- Half of the sleeve over a robot arm, on the side toward the robot's left (+X) in both arms, from the upper-arm twist joint down round the elbow drive. It hides the works and takes knocks.
- Datum: twist axis along Z, z = 0 at the joint; Y back.
- Above: the upper-arm cover ends at z = 0, 92 × 94 mm, and turns against this one.
- Elbow axis along X at y = −20, z = −125. The drive is 80 mm across and ends at x = 30, on a bracket floor that fills x = 30 to 36. The floor is round like the drive, with a neck from y = −24 to 13 that rises to z = −66.
- Bracket: M3 thread in its face x = 30, at y = 6, z = −42.
- Forearm: swings past at x = 37, so stay inside that within 60 mm of the elbow axis. It bends 150° forward, and its front edge then comes up to y = −33, z = −58, so stay behind that too.
- A 4 mm lead comes out at the back, on the parting plane x = 0, at z = −108.
- The other half meets it at x = 0.
- Painted look, outdoors, 5 to 35 °C; 400 a year for both arms.

This is a curved skin that people see and knock against, needed 400 times a year for years, so a mould pays. PC-ABS is tough and takes paint.

The wall is 2.5 mm. The half is drawn off along X, with 1.5° of draft on the skin and 0.7° on ends and posts. It stops 0.15 mm short of the parting plane, which leaves a seam of 0.3 mm.

At the top it is 45.5 mm to the side and begins at z = −0.5, almost flush with the cover above and free to turn. Toward the elbow it narrows to 36.5 mm and less, inside the forearm's path, and ends in a barrel of 43 mm radius round the drive.

One M3 screw in a post holds it. The opening fits the bracket's floor with 0.3 mm all round, which keeps the cover from turning on that screw. Half a slot at the seam lets the lead out.

The part in FreeCAD (millimetres):

```python
"""Elbow cover A. Half of the black sleeve, which runs from the upper arm down round the elbow."""

import math
import FreeCAD as App
import Part
from FreeCAD import Vector

UPPER_ARM = 285
ELBOW_AHEAD = 20
CLEARANCE = {2: 2.4, 2.5: 2.9, 3: 3.4, 4: 4.5, 5: 5.5, 6: 6.6}  # ISO 273 medium
COUNTERBORE = {2: 4.2, 3: 6, 4: 8, 5: 9.5, 6: 11}
BIG_OD, BIG_LENGTH = 80, 66  # Arm module
WALL, COVER_GAP, SKIN_DRAFT, DRAFT = 2.5, 0.3, 1.5, 0.7  # the covers' draft in degrees, on their skins and on ends, notches and posts
ARM_FACE = 36
ARM_FLOOR = 6
TWIST_TOP = -94
TWIST_FACE = TWIST_TOP - BIG_LENGTH
ELBOW_COVER_SCREWS = [(-12, -42), (6, -42)]
ELBOW_WEB, ELBOW_NECK = (18, 30), [(20.5, -100.5, -7), (8, -71, 5), (-19, -71, 5), (-31.5, -79, -7)]
ELBOW_COVER = [(-117, -33.5, 33.5, -55, 20, 4.5, -16), (-98, -35.5, 35.5, -51, 27.5, 4.5, -8), (-84, -35.5, 35.5, -42, 32, 4.5, -2), (-66, -36.5, 36.5, -32, 36, 4.2, 0),
               (-32, -41.5, 41.5, -38, 42, 3.1, 0), (-0.5, -45.5, 45.5, -46, 46.5, 2.3, 0)]
BARREL_R, BARREL_ENDS, ELBOW_LEAD_Z = 43, (-35, ARM_FACE - ARM_FLOOR - COVER_GAP), -108  # the sleeve's end, round the elbow module
X, Y, Z = Vector(1, 0, 0), Vector(0, 1, 0), Vector(0, 0, 1)


def side(x):
    """Places points given as (y, z)."""
    return lambda u, v: Vector(x, u, v)


def front(y):
    """Places points given as (x, z)."""
    return lambda u, v: Vector(u, y, v)


def slope_of(angle):
    return math.tan(math.radians(angle))


def wrap(place, *wheels):
    """The outline of a belt laid anticlockwise round (u, v, radius); a negative radius is a hollow."""
    runs = []
    for (u0, v0, r0), (u1, v1, r1) in zip(wheels, wheels[1:] + wheels[:1]):
        runs.append(math.atan2(v1 - v0, u1 - u0) - math.pi / 2 - math.asin((r1 - r0) / math.hypot(u1 - u0, v1 - v0)))
    arcs = []
    for (u, v, r), a, b in zip(wheels, runs[-1:] + runs[:-1], runs):
        sweep = (b - a) % math.tau if r >= 0 else -((a - b) % math.tau)
        arcs.append([place(u + r * math.cos(t), v + r * math.sin(t)) for t in (a, a + sweep / 2, a + sweep)])
    edges = []
    for (start, middle, end), following in zip(arcs, arcs[1:] + arcs[:1]):
        edges.append(Part.Arc(start, middle, end).toShape())
        edges.append(Part.LineSegment(end, following[0]).toShape())
    return Part.Wire(edges)


def spline(points, start, end):
    """A smooth cubic through points at the parameters 0, 1, 2 and so on, with the given derivatives at its ends."""
    n = len(points) - 1
    poles = [points[0], points[0] + start * (1 / 3), *points[1:-1], points[-1] - end * (1 / 3), points[-1]]
    for _ in range(40):  # each round brings the poles at least twice as close
        for k in range(2, n + 1):
            a, b = 1.5 if k == 2 else 1, 1.5 if k == n else 1
            poles[k] = (points[k - 1] * 6 - poles[k - 1] * a - poles[k + 1] * b) * (1 / (6 - a - b))
    curve = Part.BSplineCurve()
    curve.buildFromPolesMultsKnots(poles, [4] + [1] * (n - 1) + [4], [float(k) for k in range(n + 1)], False, 3)
    return curve.toShape()


def section(z, x0, x1, y0, y1, n, mid, tilt=0):
    """A rounded outline across Z, widest at mid; n is 2 for an ellipse and 6 for nearly a square.
    For a mould it narrows toward +X, and its plane leans back by tilt times the draft."""
    x, half, edges = (x0 + x1) / 2, (x1 - x0) / 2, []
    for high in (y1 - mid, y0 - mid):
        def drafted(p):
            inward = Y * ((mid - p.y) / abs(high))
            return p + (inward * slope_of(SKIN_DRAFT) - Z * (tilt * slope_of(DRAFT))) * p.x

        fine = []
        for k in range(401):
            t = k * math.pi / 400
            rise = abs(math.sin(t)) ** (2 / n) if 0 < k < 400 else 0
            fine.append(Vector(x + half * math.copysign(abs(math.cos(t)) ** (2 / n), math.cos(t)), mid + high * rise, z))
        run = [0]
        for a, b in zip(fine, fine[1:]):
            run.append(run[-1] + a.distanceToPoint(b))
        between = []
        for k in range(1, 12):
            s = run[-1] * k / 12
            i = max(j for j, r in enumerate(run) if r <= s)
            between.append(fine[i] + (fine[i + 1] - fine[i]) * ((s - run[i]) / (run[i + 1] - run[i])))
        first, last, step = fine[0], fine[-1], Y * math.copysign(run[-1] / 12, high)
        edges.append(spline([drafted(p) for p in (first, *between, last)],
                            drafted(first + step) - drafted(first), drafted(last) - drafted(last + step)))
    return Part.Wire(edges)


def even(rows):
    """Rows at even steps, on curves that pass through the given ones and never overshoot them."""
    steps = [math.hypot(b[0] - a[0], max(abs(v - u) for u, v in zip(a[1:5], b[1:5]))) for a, b in zip(rows, rows[1:])]
    rates = [[(v - u) / h for u, v in zip(a, b)] for a, b, h in zip(rows, rows[1:], steps)]
    slopes = [rates[0], *([2 * p * q / (p + q) if p * q > 0 else 0 for p, q in zip(a, b)] for a, b in zip(rates, rates[1:])), rates[-1]]
    out, count = [], min(max(round(sum(steps) / 12), 12), 36)
    for i in range(count):
        s, k = i * sum(steps) / (count - 1), 0
        while k < len(steps) - 1 and s > steps[k]:
            s, k = s - steps[k], k + 1
        t, h = s / steps[k], steps[k]
        out.append([(1 + 2 * t) * (1 - t) ** 2 * a + t * (1 - t) ** 2 * h * p + t * t * (3 - 2 * t) * b + t * t * (t - 1) * h * q
                    for a, b, p, q in zip(rows[k], rows[k + 1], slopes[k], slopes[k + 1])])
    return out


def skin(rows, wall=0.0, past=1):
    """A smooth solid through rows, with draft toward +X. With a wall it is the room inside, which runs past the open ends."""
    if wall:
        def slope(k, i):
            a, b = rows[max(k - 1, 0)], rows[min(k + 1, len(rows) - 1)]
            return (b[i] - a[i]) / (b[0] - a[0])

        inner = [(r[0], *(r[i] + wall * math.hypot(1, slope(k, i)) * (1 if i % 2 else -1) for i in range(1, 5)), *r[5:]) for k, r in enumerate(rows)]
        first, last = inner[0], inner[-1]
        rows = [(first[0] - past, *first[1:]), *inner[1:-1], (last[0] + past, *last[1:])]
    low, high = rows[0][0], rows[-1][0]
    wires = [section(*row, 2 * (row[0] - low) / (high - low) - 1) for row in even(rows)]
    return Part.makeLoft(wires, True, False, False, 8)


ELBOW_AT = (-ELBOW_AHEAD, -UPPER_ARM - TWIST_FACE)


def elbow_floor(x, grow=0.0):
    return wrap(side(x), (*ELBOW_AT, BIG_OD / 2 + grow), *((y, z, r + grow) for y, z, r in ELBOW_NECK))


def barrel(wall=0.0):
    """The barrel in which the sleeve ends; with a wall it is the room inside, which is open at the barrel's end."""
    r, end = BARREL_R - wall, BARREL_ENDS[1] + (10 if wall else 0)
    return Part.makeCone(r + 45 * slope_of(DRAFT), r + (40 - end) * slope_of(DRAFT), end + 5, Vector(-5, *ELBOW_AT), X)


def elbow_floor_room():
    x, deep = BARREL_ENDS[1], 20
    return Part.makeLoft([elbow_floor(x, COVER_GAP), elbow_floor(x + deep, COVER_GAP + deep * slope_of(DRAFT))], True, True)


# a post from the frame's face out to the cover's skin, with a well for its screw
hole, well, grip, tall = CLEARANCE[3] / 2, COUNTERBORE[3] / 2, 3, 100
spread = tall * slope_of(DRAFT)
foot = Vector(ELBOW_WEB[1], *ELBOW_COVER_SCREWS[1])
post = Part.makeCone(well + 2, well + 2 + spread, tall, foot, X)

cover = skin(ELBOW_COVER).fuse(barrel()).removeSplitter()
cover = cover.cut(skin(ELBOW_COVER, WALL).cut(post))
cover = cover.cut(barrel(WALL))
cover = cover.cut(Part.makeBox(60 + COVER_GAP / 2, 150, 200, Vector(-60, -90, -190)))
cover = cover.cut(elbow_floor_room())

# for the forearm's lead
lead = Part.Face(wrap(front(40), (-5, ELBOW_LEAD_Z, 4.3), (2, ELBOW_LEAD_Z, 4)))
cover = cover.cut(lead.extrude(Y * -30))

cover = cover.cut(Part.makeCylinder(hole, grip, foot, X))
cover = cover.cut(Part.makeCone(well, well + spread, tall - grip, foot + X * grip, X))

result = cover.removeSplitter()
Part.show(result)
```
